Design the swinging arm that carries a dispensing needle over well plates, 1,200 a year. Datum: swing axis and the hub's lower face; x runs to the needle, z up.

- Hub: flange 26 mm across, 3.5 mm of it to be located; three M3 threads on a 19 mm circle at 60°, 180° and 300°; a 2.5 mm clocking hole at (9.5, 0); 6 mm bore for tube and leads.
- Needle holder below: top face at z −4.5, M3 threads at (92, ±6.5); needle at x 100.
- A 3 mm pusher rod slides 30 mm at (100, 6.5); its flag rests at z 8.5.
- Sensor board: underside at z 3.5, from x 47 to 81, 2.9 mm screws at x 60 and 68; its lead comes up through the arm to the end at x 47.
- The fixed arm above has its underside at z 5.5 and sides 12 mm from the axis, running rearwards. Swing is ±140° from forwards; a hard stop is wanted just beyond.
- Loads at the needle: 6.5 N upwards in use, 105 N in a crash.
- Solvent drips.

Stiffness at 100 mm reach and resistance to solvents lead to PPS with 40% glass. It is moulded and gated at the hub, so the fibres lie along the arm.

The arm tapers from 32 mm wide at the hub to 22 mm at the needle. It is an 8 mm deep channel, open below, with a 2.5 mm top and 2 mm sides; two inner ribs stiffen the half near the hub. A crash load of 105 N acts 84 mm from the hub's edge and gives about 90 MPa there, roughly half the material's strength. The working 6.5 N bends the arm by about 0.2 mm.

The hub's flange sits 3.5 mm deep in a round seat, and a moulded peg sets the angle. Screws come from below.

The pusher's guide is a boss 13 mm long, so the rod hardly tilts; its top is the flag's rest. A post at x 26 rises to z 8, above the fixed arm's underside, and strikes that arm's side about 4° beyond the swing.

CAD program (CadQuery, mm):

```python
"""Needle carrier. The hub's lower face, z 0 in the brief, lies at z 142.5 here."""

import math
import cadquery as cq

WALL = 2.5
THIN = 2
DRAFT = 0.7
BOSS_D, PILOT_D = 6.4, 2.3                  # bosses for 2.9 thread-forming screws
M3_CLEAR = 3.4
REACH = 100
HOME_BOARD = ((-21, 13), 13)
HOME_SCREWS = (0, -8)
CARRIER_EYE = 68
CARRIER_Z, CARRIER_R, HUB_SEAT = (138, 146), (16, 11), 142.5
THETA_STOP = (26, 0)                        # a post that meets the arm 4 degrees past each end of the swing
HUB_FLANGE_D, HUB_PCD, HUB_BORE, HUB_SCREW_ANGLES = 26, 19, 6, (60, 180, 300)
HUB_PEG = (HUB_PCD / 2, 0)
HUB_PEG_D = 2.5
HOLDER_SCREWS = [(92, side * 6.5) for side in (-1, 1)]
PUSHER_Y = 6.5
PUSHER_D = 3
FLAG_Z = 151


def level(z):
    return cq.Workplane("XY", origin=(0, 0, z))


def posts(centres, d, start, end, draft=0):
    """Round posts from one height to another; with draft they narrow towards the end."""
    return level(start).pushPoints(centres).circle(d / 2).extrude(end - start, taper=draft)


def polar(radius, degrees):
    return radius * math.cos(math.radians(degrees)), radius * math.sin(math.radians(degrees))


HUB_SCREWS = [polar(HUB_PCD / 2, angle) for angle in HUB_SCREW_ANGLES]
CARRIER_LEAD = CARRIER_EYE + HOME_BOARD[0][0] - 11  # where the sensor's lead comes up


def carrier_plan(wall):
    """Two circles and the straight flanks between them."""
    ra, rb, span = CARRIER_R[0] - wall, CARRIER_R[1] - wall, REACH - 3
    spread = math.acos((ra - rb) / span)
    c, s = math.cos(spread), math.sin(spread)
    return (
        level(CARRIER_Z[0])
        .moveTo(ra * c, -ra * s)
        .lineTo(span + rb * c, -rb * s)
        .threePointArc((span + rb, 0), (span + rb * c, rb * s))
        .lineTo(ra * c, ra * s)
        .threePointArc((-ra, 0), (ra * c, -ra * s))
        .close()
    )


(low, top), pusher = CARRIER_Z, [(REACH, PUSHER_Y)]
home_screws = [(CARRIER_EYE + u, 0) for u in HOME_SCREWS]

rib_start, rib_end = CARRIER_R[0] - 2, CARRIER_EYE - 14
ribs = (
    level(top - 1)
    .pushPoints([((rib_start + rib_end) / 2, side * 3) for side in (-1, 1)])
    .rect(rib_end - rib_start, 1.5)
    .extrude(low - (top - 1), taper=DRAFT)
)

carrier = (
    carrier_plan(0).extrude(top - low, taper=DRAFT)
    .cut(carrier_plan(THIN).extrude(top - WALL - low, taper=DRAFT))
    # hub seat
    .union(posts([(0, 0)], 2 * CARRIER_R[0] - 2, top - 1, HUB_SEAT - WALL))
    .cut(posts([(0, 0)], HUB_FLANGE_D + 0.1, HUB_SEAT, top, -DRAFT))
    .cut(posts([(0, 0)], HUB_BORE + 2, low, top))
    .cut(posts(HUB_SCREWS, M3_CLEAR, low, top))
    .union(posts([HUB_PEG], HUB_PEG_D - 0.04, HUB_SEAT, HUB_SEAT + 2.5))
    .union(ribs)
    # holder, pusher and stop
    .union(posts(HOLDER_SCREWS + pusher, BOSS_D + 0.4, top - 1, low, DRAFT))
    .union(posts(pusher, BOSS_D + 0.4, top, FLAG_Z, DRAFT))
    .union(posts([THETA_STOP], BOSS_D, top, FLAG_Z - 0.5, DRAFT))
    .cut(posts(HOLDER_SCREWS + [THETA_STOP], M3_CLEAR, FLAG_Z, low))
    .cut(posts(pusher, PUSHER_D + 0.25, FLAG_Z, low))
    # home sensor
    .union(posts(home_screws, BOSS_D, top - 1, low + 1, DRAFT))
    .cut(posts(home_screws, PILOT_D + 0.1, top, low))
    .cut(posts([(CARRIER_LEAD, 0)], 4, top, top - WALL))
)

result = carrier
```
